A lamp on a server's backplane has to show at the front of a drive tray. This part carries its light there, past the drive. Dimensions in mm: x across, y rearward from the tray's face, z from mid-height.

The lamp shines forward at x 51.7, z -2.6, just behind y 174. The light leaves through a bezel window 2.2 wide and 2.6 high, centred at x 47.3, z 5.3, whose outer surface is at y -0.3. Between them runs a channel in a steel rail, with its floor at x 52.4 and a cover at x 51.0. A second light path lies in the channel, centred 2.8 lower, and may not be touched.

The rail, 0.91 thick, offers two holes at z -2.6: one 1.8 long and 1.4 high at y 26, and a round one of 1.4 at y 170.5, countersunk to 2.4 on the outside. Temperature departs up to 40 K from that at assembly. Yearly need: 200,000.

Clear polycarbonate, injection moulded in a polished tool, gives a one-piece path 174 mm long with flat ends for the light to enter and leave.

In the channel the section is 1.2 x 2.4 mm, which leaves 0.1 mm to the floor and to the cover, and 0.4 mm to the second path if that is equally high. Between y 17.5 and 5 the pipe shifts 4.4 mm sideways and 7.9 mm in height to reach the window. It does so in one slanting run with all bends rounded to 3.6 mm or more, since sharp corners would let light escape.

A 1.3 mm stud at the rear is heat-staked flush into the countersink and fixes the pipe next to the lamp. At the front a 1.0 mm long peg slides in the 1.8 mm hole, with 0.4 mm each way. Polycarbonate grows about 53 millionths per kelvin more than steel, so over 144.5 mm and 40 K it needs 0.31 mm. Low shoulders at both fixings hold the pipe off the metal.

CAD program (CadQuery, mm):

```python
"""Activity light pipe."""

import math

import cadquery as cq

DRIVE_END = 173.5
HALF_H = 13.75
T = 0.91
RAIL_X = 51
STEP = 1.4
SIDE_X = RAIL_X + STEP + T
PIPES = {"activity": (-2.6, 5.3), "status": (-5.4, -5.3)}
PIPE_H, PIPE_X0, PIPE_X1, JOG_Y0, JOG_Y1 = 2.4, RAIL_X + 0.1, RAIL_X + STEP - 0.1, 5, 17.5
LAMP_X, LAMP_W, PEG_Y, PEG_L, PEG_H = 47.3, 2, 26, 1.8, 1.4
STAKE_Y = 170.5
STAKE_D = 1.3
STAKE_HEAD = 2.4
FACE_Y = -0.6
PANEL_DEPTH = 0.3


def pad(x, y, z, w, h, depth, r):
    """A block on the pipe's side, with corners of radius r."""
    return (
        cq.Workplane("YZ", origin=(x, y, z))
        .rect(w, h)
        .extrude(depth)
        .edges("|X")
        .fillet(r)
    )


def strip(z, lamp_z):
    """The bent strip that the pipe follows seen from the side."""
    x0 = LAMP_X - LAMP_W
    low, lamp_low = z - PIPE_H / 2, lamp_z - PIPE_H / 2
    high, lamp_high = z + PIPE_H / 2, lamp_z + PIPE_H / 2
    slope = math.atan2(lamp_z - z, JOG_Y1 - JOG_Y0)
    shift = PIPE_H * math.tan(slope / 2)  # keeps the thickness even along the slope
    body = (
        cq.Workplane("YZ", origin=(x0, 0, 0))
        .polyline([
            (-1, lamp_low), (JOG_Y0, lamp_low), (JOG_Y1, low), (DRIVE_END + 1, low),
            (DRIVE_END + 1, high), (JOG_Y1 + shift, high), (JOG_Y0 + shift, lamp_high), (-1, lamp_high),
        ])
        .close()
        .extrude(SIDE_X - x0)
    )
    bends = [
        (JOG_Y0, lamp_low, 6),
        (JOG_Y1, low, 6),
        (JOG_Y0 + shift, lamp_high, 6 + PIPE_H),
        (JOG_Y1 + shift, high, 6 - PIPE_H),
    ]
    for y, v, r in bends:
        corner = cq.selectors.NearestToPointSelector(((x0 + SIDE_X) / 2, y, v))
        body = body.edges("|X").edges(corner).fillet(r)
    return body


def pipe_line(x, lamp_x):
    """One flank of a light pipe seen from above, from the bezel to the backplane."""
    return [(lamp_x, FACE_Y + PANEL_DEPTH), (lamp_x, JOG_Y0), (x, JOG_Y1), (x, DRIVE_END + 0.5)]


def light_pipe(z, lamp_z):
    """Leads a backplane lamp's light along the button rail's channel to the bezel"""
    pipe = (
        cq.Workplane("XY")
        .polyline(pipe_line(PIPE_X1, LAMP_X + LAMP_W / 2) + pipe_line(PIPE_X0, LAMP_X - LAMP_W / 2)[::-1])
        .close()
        .extrude(HALF_H, both=True)
        .edges("|Z")
        .filter(lambda e: JOG_Y0 - 1 < e.Center().y < JOG_Y1 + 1)
        .fillet(8)
        .intersect(strip(z, lamp_z))
    )
    for y in (PEG_Y, STAKE_Y):  # shoulders keep the pipe off the metal
        pipe = pipe.union(pad(PIPE_X1, y, z, 2.6, PIPE_H - 0.2, SIDE_X - T - PIPE_X1, 0.6))
    pipe = pipe.union(pad(SIDE_X - T, PEG_Y, z, PEG_L - 0.8, PEG_H - 0.2, T - 0.1, 0.3))  # slides as the pipe warms
    stake = (  # heat-staked flush in the rail
        cq.Workplane("XY", origin=(0, STAKE_Y, z))
        .polyline([
            (SIDE_X - T, 0),
            (SIDE_X - T, STAKE_D / 2),
            (SIDE_X - (STAKE_HEAD - STAKE_D) / 2, STAKE_D / 2),
            (SIDE_X, STAKE_HEAD / 2),
            (SIDE_X, 0),
        ])
        .close()
        .revolve(360, (0, 0, 0), (1, 0, 0))
    )
    return pipe.union(stake)


result = light_pipe(*PIPES["activity"])
```
